The plastic front shell of a cleaning robot must be held without a visible screw in its face. It has six hollow bosses inside, 7.7 mm across with a 3.3 mm bore, which point to the rear. You design the link from one boss to the side frame.

Datum: the centre of the boss's end, x toward the nearest side frame, y to the rear. The frame's inner face is at x = 22. It is 3 mm steel with a 5.5 mm hole at y = 45, level with the boss. The shell is pushed on from the front. After that only the frame's outer side can be reached.

Someone leaning on the shell may put 200 N on one boss, along its axis. The same piece must serve left and right. 9,000 a year.

The order of fitting settles the form. The lug must already be on the shell when the shell goes on, and then be caught from the side. That calls for an angle: one leg across the boss, the other along the frame.

I cut it from 5 mm S235, 28 mm wide, and bend it once. The short leg has a 4.5 mm hole for a 4.2 mm tapping screw into the boss. The long leg lies on the frame and has an M5 thread at y = 45, so a screw from outside needs no nut behind it.

With 200 N at the boss, the bend sees 200 × 22 / (28 × 5² / 6) = 38 MPa. The thickness is there for the thread more than for strength.

The piece is symmetric about the screws' level, so turned over it fits the other side. Powder coating keeps rust off.

CAD program (CadQuery, mm):

```python
"""Shell lug."""

import cadquery as cq

CLEAR = {3: 3.4, 4: 4.5, 5: 5.5, 6: 6.6, 8: 9}  # ISO 273 medium clearance holes
SHEET = 3
FRAME_X = 213  # outer face
INNER_X = FRAME_X - SHEET
LUG_X, LUG_T, LUG_REACH = 188, 5, 45
THREAD = {"Cover screw": 5, "Tapping screw": 4}

width = 28
foot = INNER_X - LUG_X
top = LUG_REACH + 12
bend = 1.25 * LUG_T  # inside radius
outer = bend + LUG_T

# The folded sheet
lug = (
    cq.Workplane("XY")
    .moveTo(-12, 0)
    .lineTo(foot - outer, 0)
    .tangentArcPoint((foot, outer), relative=False)
    .lineTo(foot, top)
    .lineTo(foot - LUG_T, top)
    .lineTo(foot - LUG_T, outer)
    .tangentArcPoint((foot - outer, LUG_T), relative=False)
    .lineTo(-12, LUG_T)
    .close()
    .extrude(width / 2, both=True)
)

# Clearance hole for the front shell's tapping screw
shell_hole = (
    cq.Workplane("XZ", origin=(0, LUG_T + 1, 0))
    .circle(CLEAR[THREAD["Tapping screw"]] / 2)
    .extrude(LUG_T + 2)
)

# Tapped hole for the screw that holds the lug, at the major diameter
lug_hole = (
    cq.Workplane("YZ", origin=(foot - LUG_T - 1, LUG_REACH, 0))
    .circle(THREAD["Cover screw"] / 2)
    .extrude(LUG_T + 2)
)

result = lug.cut(shell_hole).cut(lug_hole)
```
